- The floor of a foot shell on a motorized pedal trainer; it carries the user's shoe.
- Datum: the pedal axis, x toward the heel, on the shoe's centre line.
- Below: a 25 mm square aluminium tube across the sole at x = 0, joined to it permanently.
- Around: a 1.9 mm aluminium wall. Its inner face lies 64.1 mm from the centre line and rounds the heel about x = 71. It ends at x = −103.
- Strap: 50 mm wide, 2 mm thick, at x = 55. It is clamped underneath by a plate with two M4 threads, 28 mm apart along x, and rises beside the wall, 59.1 to 61.1 mm from the centre line. It rises on the side toward the machine, which differs between left and right.
- Load: 450 N, half of it at the heel and half at the ball, each 70 mm from the axis.
- Foam covers the top. 600 a year, left and right.

Tube and wall are aluminium and welded on, so the sole is 5052 sheet, which welds well and is laser-cut to its outline.

- **Thickness:** 3 mm. Half the load, 225 N, acts 57.5 mm beyond the tube's edge: 12.9 Nm on a section 128 mm wide, or 66 MPa. Even metal softened by welding bears about 90 MPa, and the wall helps.
- **Outline:** it fits inside the wall, 64.1 mm to each side, with a round heel. The toe runs on to x = −121, 18 mm past the wall, and its corners are cut off by the same 18 mm.
- **Strap notches:** 54 mm long and 6 mm deep, so the strap passes with 2 mm at each end and 1 mm inside it. There is one on each edge, so a single piece serves left and right.
- **Screw holes:** two, 4.5 mm, countersunk from above, so the heads lie flush under the foam.

The part in build123d (millimetres):

```python
"""Sole. Its underside is on z = 0, 12.5 mm above the pedal axis."""

import math
from collections import namedtuple
from build123d import *

SHEET_T = 1.9
PLATE_T = 3.04
SHELL_R = 66
HEEL_X = 71
TOE_X = -121
TOE_CUT = 18
SOLE_T = PLATE_T
WALL_PAD_T = 3
STRAP_X = 55
STRAP_WIDTH = 50
STRAP_T = 2
STRAP_SCREW_PITCH = 28
COARSE = {2.5: 0.45, 3: 0.5, 4: 0.7, 5: 0.8, 6: 1, 8: 1.25, 10: 1.5}
CLEARANCE = {3: 3.4, 4: 4.5, 5: 5.5, 6: 6.6, 8: 9}
Z = Vector(0, 0, 1)
UP = (Align.CENTER, Align.CENTER, Align.MIN)
SIDES = (-1, 1)


def tan(angle):
    return math.tan(math.radians(angle))


def facing(at, z, x=None):
    return Plane(origin=at, z_dir=z, x_dir=x).location


Bore = namedtuple("Bore", "at along d depth kind sink pitch", defaults=("drilled", 0, 0))


def pitch_of(bore):
    return bore.pitch or COARSE[bore.d]


def drill(bores):
    """Cuts the holes in the piece that is being built."""
    for bore in bores:
        with Locations(facing(bore.at, bore.along)):
            Cylinder(bore.d / 2, bore.depth, align=UP, mode=Mode.SUBTRACT)
            if bore.sink:
                Cone(bore.sink / 2, 0, bore.sink / 2, align=UP, mode=Mode.SUBTRACT)
            if bore.kind in ("pointed", "blind"):
                pitch = pitch_of(bore) if bore.kind == "blind" else 0
                core, deep = (bore.d - pitch) / 2, bore.depth + 3 * pitch
                Cylinder(core, deep, align=UP, mode=Mode.SUBTRACT)
                with Locations((0, 0, deep)):
                    Cone(core, 0, core / tan(59), align=UP, mode=Mode.SUBTRACT)


SOLE_R = SHELL_R - SHEET_T
STRAP_FACE = SOLE_R - WALL_PAD_T - STRAP_T
STRAP_HOLES = [s * STRAP_SCREW_PITCH / 2 for s in SIDES]
SOLE_BORES = [Bore((STRAP_X + x, 0, SOLE_T), -Z, CLEARANCE[4], SOLE_T, sink=9.2) for x in STRAP_HOLES]


def sole_flat(r=SOLE_R, notches=SIDES):
    with BuildSketch() as sole:
        with BuildLine():
            ThreePointArc((HEEL_X, -r), (HEEL_X + r, 0), (HEEL_X, r))
            Polyline((HEEL_X, r), (TOE_X + TOE_CUT, r), (TOE_X, r - TOE_CUT), (TOE_X, TOE_CUT - r), (TOE_X + TOE_CUT, -r), (HEEL_X, -r))
        make_face()
        # The strap goes down through the notch toward the machine; the other one is for the opposite shell
        with Locations(*[(STRAP_X, s * SOLE_R) for s in notches]):
            RectangleRounded(STRAP_WIDTH + 4, 2 * (SOLE_R - STRAP_FACE + 1), 1, mode=Mode.SUBTRACT)
    return sole.sketch


with BuildPart() as piece:
    extrude(sole_flat(), SOLE_T, dir=Z)
    drill(SOLE_BORES)

result = piece.part
```
